Three cutting blades swing freely on a disc that turns at 2800 rpm under a robotic mower, in wet grass with the odd stone. Each hangs on a shoulder screw, 5.5 mm across and 1.2 mm long under an 8.5 mm head, 65 mm from the disc's axis. The outermost corners must sweep a circle of 180 mm. A blade that is knocked back must be able to turn right round its screw; a centre plate's edge is 40 mm from the pivot. The disc may run in either direction, and owners replace blades themselves. Production takes 150,000 a year, before spares.

A light blade does less harm and folds back easily, so this one is 36 × 18 × 0.8 mm and weighs about 3.5 g. At 2800 rpm it pulls on its screw with 0.0035 × 0.072 × 293² = 22 N, or 5 MPa on the edge of the hole.

Its tip is 24.5 mm from the pivot, which puts the corners on the 180 mm circle. Swung inward, they pass well clear of the centre plate. The 5.8 mm hole leaves 0.3 mm on the shoulder, and the thickness leaves 0.4 mm along it, so the blade stays free.

Stainless 420 resists rust and can be hardened. The blade is pierced and blanked in one stroke, hardened to 52 HRC, then ground at 25° on both long edges. Both directions of rotation therefore cut, and wear is shared.

The model, in CadQuery:

```python
"""Blade. About its pivot; both long edges are ground."""

import math
import cadquery as cq

CUT_D = 180
PIVOT_R = 65
BLADE_L, BLADE_W, BLADE_T, BLADE_CORNER, BLADE_HOLE, BLADE_BEVEL = 36, 18, 0.8, 0.5, 5.8, 25
BLADE_TIP = round(math.sqrt((CUT_D / 2) ** 2 - (BLADE_W / 2) ** 2) - PIVOT_R, 1)


def tan(degrees):
    return math.tan(math.radians(degrees))


blade = (
    cq.Workplane("XY")
    .moveTo(BLADE_TIP - BLADE_L / 2, 0)
    .rect(BLADE_L, BLADE_W)
    .extrude(BLADE_T)
    .edges("|Z")
    .fillet(BLADE_CORNER)
    .faces(">Z")
    .workplane(origin=(0, 0, 0))
    .hole(BLADE_HOLE)
)

for s in (1, -1):
    bevel = (
        cq.Workplane("YZ")
        .polyline([(s * BLADE_W / 2, 0), (s * (BLADE_W / 2 - 4), 4 * tan(BLADE_BEVEL)), (s * BLADE_W / 2, 3)])
        .close()
        .extrude(BLADE_L, both=True)
    )
    blade = blade.cut(bevel)

result = blade
```
